This closes a toy aircraft's battery pack for good, and is also the edge by which the pack hangs. Datum: case rim z = 0, y forward, pack centred; mm.

- Case: 43 long, 20 wide, 23 over the rear 8.5; walls 1.05.
- Four aircraft hooks, 3.6 long, at y = 10 and −8, reach in to x = ±10.2 with their tops at z = −0.1. The pack lifts in 6 behind its home position, then slides forward.
- Aircraft cover above: z = 1.2. From it a sprung nub 3.6 wide hangs to z = 0.2 at y = −13.5. It should click at both ends of the slide.
- A USB socket at the rear, 7.5 wide, tops out at z = −0.65. Keep it from lifting.
- A battery socket at the front, centred on x = 4.5 and 7.8 wide over its flange, tops out at z = −0.1.
- A charge lamp at (7, −16.4) must be seen.
- The cell gets warm.
- 200,000 a year.

The pack hangs by this plate, and it must join the case permanently, so I mould it in ABS to be welded on. A flat underside on the case's flat 1.05 mm wall would have nothing to start an ultrasonic weld, and the joint couldn't be relied on. So a pointed ridge 0.25 mm high and 0.5 mm wide runs under the plate along the middle of that wall, broken at the corners and the two sockets. Spread over the wall, it melts to a film of about 0.06 mm.

The plate is 23 × 43 mm and 1 mm thick, which with that film leaves about 0.14 mm under the aircraft's cover. Along the narrow part of the case it overhangs by 1.5 mm a side, and the hooks carry 1.3 mm of that. Four notches, 4.2 mm long and 6 mm ahead of the hooks' home places, let the pack lift in and drop out.

Two slots 6 mm apart take the nub, one at each end of the slide. The rear slot's front edge is set so that, at home, the nub stays slightly lifted and presses the pack forward against its stop.

Below, a 0.6 mm rim at the ends, left out over the battery socket, locates the plate in the case, and a pad ends about 0.11 mm above the USB socket once the plate is welded. Twelve slots let warmth out, and a 1.2 mm hole shows the lamp. A 0.4 mm chamfer leads the pack in.

CAD program (FreeCAD, mm):

```python
"""Battery lid. The case's rim, z = 0 in the brief, lies at z = 10.3 here."""

import math
import FreeCAD as App
import Part
from FreeCAD import Vector

SIDES = (1, -1)
WALL = 1
RIM_Z = 12.5
BOARD_T = 0.8
PLUG_X = 4.5
COVER_Z = RIM_Z - WALL  # belly cover
PACK_W, PACK_L, PACK_TOP, PACK_TRAVEL = 23, 43, 11.3, 6
CASE_W = 20
CASE_TOP = PACK_TOP - WALL
CASE_WALL = 1.05
RIDGE_W, RIDGE_H = 0.5, 0.25  # starts the ultrasonic weld, and melts into it
GRIP_L = 8.5
LID_LEAD_IN = 0.4
HOOK_YS = (10, -8)
HOOK_L = 3.6
DETENT_Y, DETENT_W, DETENT_FLAT, DETENT_H = -13.5, 3.6, 0.3, 1
DETENT_FLANKS = (40, 55)  # the rear one lets the pack in, the front one holds it
DETENT_PRELOAD = 0.2  # the tongue stays lifted so far, and presses the pack against its stop
VENT_W, VENT_L, VENT_PITCH = 1.2, 5, (2.6, 6.5)
SCOOPS, SCOOP_H = [(-1, 17, 3.2), (1, 10, 1.3)], 0.15  # in the lid's ends: which end, width, depth; shallow so that the lid fills
JACK_FLANGE = (7.8, 1)
CHARGER_Z = 6.4
CHARGER_TOP = CHARGER_Z + BOARD_T
LAMP_AT, LAMP_HOLE_D = (7, -16.4), 1.2  # the charge lamp shows through the lid
USB_SIZE = (7.5, 5, 2.45)


def both_sides(points):
    """A closed outline from its right half, given from front to rear."""
    return [*((-x, y) for x, y, *_ in points), *((x, y) for x, y, *_ in reversed(points))]


def mirrored(points):
    return [(s * x, y) for s in SIDES for x, y in points]


def block(width, length, height, x, y, z):
    """A box centred on x and y, standing on z."""
    return Part.makeBox(width, length, height, Vector(x - width / 2, y - length / 2, z))


def detent_flanks(depth):
    """Where the detent's rear and front flank lie in y, so far below the cover."""
    return [DETENT_Y + s * (DETENT_FLAT / 2 + (DETENT_H - depth) / math.tan(math.radians(angle))) for s, angle in zip((-1, 1), DETENT_FLANKS)]


def case_plan(inset):
    """The case's outline at its top, moved inwards, with its end corners rounded."""
    radius = 1.5 - inset * 0.8
    front_x, rear_x, end = CASE_W / 2 - inset, PACK_W / 2 - inset, PACK_L / 2 - inset
    slant = math.atan2((PACK_W - CASE_W) / 2, 1.8)
    grip = GRIP_L - PACK_L / 2 - inset * math.tan(slant / 2)
    outline = both_sides([(front_x, end), (front_x, grip + 1.8), (rear_x, grip), (rear_x, -end)])
    corners = [Vector(x, y, CASE_TOP) for x, y in outline]
    stops, arcs = [], []
    for i, corner in enumerate(corners):
        if abs(corner.y) < end - 0.001:
            stops.append((corner, corner))
            continue
        a = corner + (corners[i - 1] - corner).normalize() * radius
        b = corner + (corners[(i + 1) % len(corners)] - corner).normalize() * radius
        centre = a + b - corner
        middle = centre + (corner - centre).normalize() * radius
        arcs.append(Part.Arc(a, middle, b).toShape())
        stops.append((a, b))
    lines = [Part.LineSegment(stops[i - 1][1], stops[i][0]).toShape() for i in range(len(stops))]
    return Part.Wire(Part.sortEdges(lines + arcs)[0])


def weld_ridge():
    """Pointed runs along the middle of the case's wall, broken at the corners and the two sockets."""
    runs = []
    for edge in case_plan(CASE_WALL / 2).Edges:
        if not isinstance(edge.Curve, Part.Line):
            continue
        a, b = edge.Vertexes[0].Point, edge.Vertexes[-1].Point
        way = (b - a).normalize()
        start = a + way * (RIDGE_W / 2)
        side = Vector(0, 0, 1).cross(way) * (RIDGE_W / 2)
        tip = start - Vector(0, 0, RIDGE_H)
        section = Part.Face(Part.makePolygon([tip, start + side, start - side, tip]))
        runs.append(section.extrude(b - a - way * RIDGE_W))
    ridge = Part.makeCompound(runs)
    for x, y, width in ((PLUG_X, PACK_L / 2, JACK_FLANGE[0]), (0, -PACK_L / 2, USB_SIZE[0] + 0.5)):
        ridge = ridge.cut(block(width, 4 * CASE_WALL, 4 * RIDGE_H, x, y, CASE_TOP - 2 * RIDGE_H))
    return ridge


def make_vent():
    r, h = VENT_W / 2, VENT_L / 2 - VENT_W / 2
    a, b, c, d = Vector(r, -h, 0), Vector(r, h, 0), Vector(-r, h, 0), Vector(-r, -h, 0)
    wire = Part.Wire([
        Part.LineSegment(a, b).toShape(),
        Part.Arc(b, Vector(0, h + r, 0), c).toShape(),
        Part.LineSegment(c, d).toShape(),
        Part.Arc(d, Vector(0, -h - r, 0), a).toShape(),
    ])
    return Part.Face(wire).extrude(Vector(0, 0, WALL))


def make_battery_lid():
    lid = block(PACK_W, PACK_L, WALL, 0, 0, CASE_TOP)
    lid = lid.makeFillet(1.5, [e for e in lid.Edges if e.BoundBox.ZLength > WALL / 2])
    openings = []
    for x, y in mirrored([(PACK_W / 2, y + PACK_TRAVEL) for y in HOOK_YS]):  # the hooks pass here
        openings.append(block(PACK_W - CASE_W, HOOK_L + 0.6, WALL, x, y, CASE_TOP))
    vent = make_vent()
    for i in range(4):
        for j in range(3):
            openings.append(vent.translated(Vector((i - 1.5) * VENT_PITCH[0], 5 + (j - 1) * VENT_PITCH[1], CASE_TOP)))
    rear, front = detent_flanks(COVER_Z - PACK_TOP)[0], detent_flanks(COVER_Z - PACK_TOP + DETENT_PRELOAD)[1]
    for y in (rear, rear + PACK_TRAVEL):  # the detent clicks in at both ends
        openings.append(block(DETENT_W + 0.6, front - rear, WALL, 0, y + (front - rear) / 2, CASE_TOP))
    lid = lid.cut(openings)
    top = max(lid.Faces, key=lambda f: f.CenterOfMass.z)
    lid = lid.makeChamfer(LID_LEAD_IN, top.OuterWire.Edges)

    # rim that locates it for welding
    rim_z = CHARGER_TOP + USB_SIZE[2] + 0.05
    rim_h = CASE_TOP - rim_z
    rim = Part.Face(case_plan(CASE_WALL + 0.1)).extrude(Vector(0, 0, -rim_h))
    rim = rim.cut([
        block(CASE_W - 4, PACK_L - 6, rim_h, 0, 1, rim_z),
        block(PACK_W, PACK_L - 9, rim_h, 0, 0, rim_z),
        block(JACK_FLANGE[0] + 3, 10, rim_h, PLUG_X, PACK_L / 2, rim_z),
    ])
    # pad that holds the USB socket down
    pad = block(USB_SIZE[0], USB_SIZE[1], rim_h, 0, (USB_SIZE[1] - PACK_L) / 2, rim_z)
    lid = lid.fuse([rim, pad, weld_ridge()]).removeSplitter()

    for end, width, depth in SCOOPS:
        radius = (width**2 / 4 + depth**2) / (2 * depth)
        lid = lid.cut(Part.makeCylinder(radius, SCOOP_H, Vector(0, end * (PACK_L / 2 - depth + radius), PACK_TOP - SCOOP_H)))
    return lid.cut(Part.makeCylinder(LAMP_HOLE_D / 2, WALL, Vector(*LAMP_AT, CASE_TOP)))


result = make_battery_lid()
Part.show(result)
```
